A mower blade must swing freely on its disc, and the owner must be able to change it with one spanner from below. Please design the pivot.

From the top down:
- The blade is 0.6 mm thick, with an 8.8 mm hole.
- The steel disc is 1.5 mm thick. Its hole is a 5.2 mm square.
- Below it come a 1 mm washer and an M5 locking nut up to 6.8 mm high.

Nobody can reach the top with a tool while the nut is turned. A still cover lies 14 mm above the disc's upper face.

The disc turns at 2,700 rpm with the pivots at radius 80 mm. Each blade pulls outward with about 20 N, and more when it strikes a stone. Grass, water and grit are everywhere. With three to a mower, we need 60,000 a year.

One headed piece can be pivot, clamp and its own spanner. Cold heading from 23MnB4 wire suits the 60,000 a year and needs no cutting. The thread is rolled, and the screw is hardened to class 8.8 and zinc plated.

- The shoulder is 8.5 mm across and 1.2 mm high. It stands on the disc, so the nut clamps shoulder and disc and never the 0.6 mm blade, which keeps 0.6 mm of free height.
- The head is 13 mm across, which laps the blade's hole by 2.1 mm all round.
- A 5 mm square neck sits in the disc's hole and stops the screw from turning. It is 1.3 mm long, shorter than the disc is thick, so that the washer bears on the disc.
- The M5 shank ends 10 mm below the shoulder, at least 0.7 mm past the nut, so the locking insert grips full thread.

The model, in build123d:

```python
"""Blade screw. Its square neck sits in the disc, so that one spanner from below undoes its nut"""

import math
from build123d import *

SHOULDER_D = 8.5
SHOULDER_H = 1.2
BLADE_NECK = (5, 1.3)


def oblong(x0, x1, y0, y1, radius=0):
    return [(x0, y0, radius), (x1, y0, radius), (x1, y1, radius), (x0, y1, radius)]


def centred(length, width, radius=0, x=0, y=0):
    return oblong(x - length / 2, x + length / 2, y - width / 2, y + width / 2, radius)


def corners(points, z, inset):
    """Each corner (x, y, radius) moved inward by inset: its place, the ways in and out, and its new radius."""
    spots = [Vector(p[0], p[1], z) for p in points]
    hand = math.copysign(1, sum(a.cross(b).Z for a, b in zip(spots, spots[1:] + spots[:1])))
    for k, (spot, point) in enumerate(zip(spots, points)):
        come, go = (spot - spots[k - 1]).normalized(), (spots[(k + 1) % len(spots)] - spot).normalized()
        radius = point[2] if len(point) > 2 else 0
        if radius:
            radius = max(radius - inset * math.copysign(1, come.cross(go).Z * hand), 0.3)
        yield spot + Vector(0, 0, hand).cross(come + go) * (inset / (1 + come.dot(go))), come, go, radius


def contour(points, z=0, inset=0):
    """A closed outline of straight lines and rounded corners."""
    turns = []
    for spot, come, go, radius in corners(points, z, inset):
        half = math.acos(max(-1, min(1, come.dot(go)))) / 2
        reach = radius * math.tan(half)
        middle = spot + (go - come).normalized() * radius * (1 / math.cos(half) - 1) if reach > 1e-6 else None
        turns.append((spot - come * reach, middle, spot + go * reach))
    edges = []
    for (start, middle, end), after in zip(turns, turns[1:] + turns[:1]):
        if middle is not None:
            edges.append(Edge.make_three_point_arc(start, middle, end))
        if (after[0] - end).length > 1e-6:
            edges.append(Edge.make_line(end, after[0]))
    return Wire(edges)


def prism(points, z0, z1, inset=0):
    return Solid.extrude(Face(contour(points, z0, inset)), (0, 0, z1 - z0))


def turned(points):
    """A section (r, z, radius) revolved about z."""
    return Solid.revolve(Face(contour(points)).rotate(Axis.X, 90), 360, Axis.Z)


BLADE_SCREW = [(0, -10), (2.1, -10), (2.5, -9.5), (2.5, 0), (SHOULDER_D / 2, 0), (SHOULDER_D / 2, SHOULDER_H), (6.2, SHOULDER_H), (6.5, SHOULDER_H + 0.3), (6.5, SHOULDER_H + 1.6), (5.9, SHOULDER_H + 2.2), (0, SHOULDER_H + 2.2)]

side, length = BLADE_NECK
with BuildPart() as screw:
    add([turned(BLADE_SCREW), prism(centred(side, side), -length, 0)])

result = screw.part
```
